Each arm of a toy quadcopter has a lamp underneath, so that the pilot can tell front from rear: two red, two green. The lens spreads the light and closes the opening. The datum is the centre of the opening, on the seat inside the shell.
- Opening: a slot 24.3 × 6.9 mm with full round ends, with a rim 0.9 mm wide as its seat. The shell's outer face lies about 4 mm below the seat.
- Screw: 1.7 mm, 15.5 mm from the centre toward the body, into a boss level with the seat.
- Other end: a toe that is lowered later, 2.2 mm across, 12 mm from the centre and 1.1 mm above the seat.
- Lamp: 3 mm LED pointing down, 5.5 mm from the centre toward the body, glued in.
- The light must show from the side as well.
- 400,000 a year, ideally all the same.

Colour comes from the LED, so one clear lens serves all four arms. Polystyrene is clear and cheap, and this part carries no load.

The body fills the slot with about 0.17 mm to spare per side and reaches 6.2 mm below the seat. That puts some 2 mm outside the shell, where it can be seen from the side. Its lower edge is rounded by 2.4 mm. The inside is hollow with walls of about 1 mm, except for a 5 mm block with a 3.1 mm bore that holds the LED.

A 1 mm flange, 25.8 × 8.4 mm, rests on the seat. An ear at one end takes the screw. The other end lies under the toe with 0.1 mm to spare, so one screw is enough.

CAD program (build123d, mm):

```python
"""Lamp lens."""

import math
from build123d import *

WALL = 1.0
RIB = 0.9
DRAFT = 0.6
CLEAR = 1.9
LENS_X = 72.5
LENS_L = 24
LENS_W = 6.6
LENS_DEPTH = 6.2
LENS_SCREW_X = 57
LAMP_X, LAMP_D = 67, 3
UP = (Align.CENTER, Align.CENTER, Align.MIN)
CUT = Mode.SUBTRACT


def flare(root, tip, draft=DRAFT):
    return 2 * abs(tip - root) * math.tan(math.radians(draft))


def post(d, root, tip, mode=Mode.ADD, draft=DRAFT):
    """A round boss or cored hole along z: d across at its tip, wider toward its root."""
    ends = (d + flare(root, tip, draft)) / 2, d / 2
    with Locations((0, 0, min(root, tip))):
        if draft:
            Cone(*(ends if root < tip else ends[::-1]), abs(tip - root), align=UP, mode=mode)
        else:
            Cylinder(d / 2, abs(tip - root), align=UP, mode=mode)


def pad(length, width, root, tip, r=0, mode=Mode.ADD, draft=DRAFT):
    """A rib, pad or cored pocket along z: length by width at its tip, with corners of r, wider toward its root."""
    more = flare(root, tip, draft)
    with BuildSketch() as foot:
        if r >= width / 2:
            SlotOverall(length + more, width + more)
        elif r:
            RectangleRounded(length + more, width + more, r + more / 2)
        else:
            Rectangle(length + more, width + more)
    way = Vector(0, 0, abs(tip - root))
    solid = Solid.extrude_taper(foot.face(), way, draft) if draft else Solid.extrude(foot.face(), way)
    add((solid if root < tip else solid.mirror(Plane.XY)).moved(Pos(0, 0, root)), mode=mode)


ear = LENS_SCREW_X - LENS_X
with BuildPart() as hollow:
    pad(LENS_L - 2.3, LENS_W - 2.3, WALL, WALL - LENS_DEPTH, LENS_W, draft=1)
    fillet(hollow.faces().sort_by(Axis.Z)[0].edges(), 1.4)
    with Locations((LAMP_X - LENS_X, 0)):
        pad(LAMP_D + 2, LENS_W, -LENS_DEPTH, WALL, mode=CUT)
        post(LAMP_D + 0.1, WALL, WALL - LENS_DEPTH, draft=0)  # seat of a 3 mm LED
with BuildPart() as lens:
    pad(LENS_L - 0.25, LENS_W - 0.25, 0, -LENS_DEPTH, LENS_W, draft=1)
    fillet(lens.faces().sort_by(Axis.Z)[0].edges(), 2.4)
    with BuildSketch():
        SlotOverall(LENS_L + 2 * RIB, LENS_W + 2 * RIB)
        with Locations((ear + 2, 0)):
            SlotCenterToCenter(4, 4)
        with Locations((ear, 0)):
            Circle(CLEAR / 2, mode=CUT)
    extrude(amount=WALL)
    add(hollow.part, mode=CUT)

result = lens.part
```
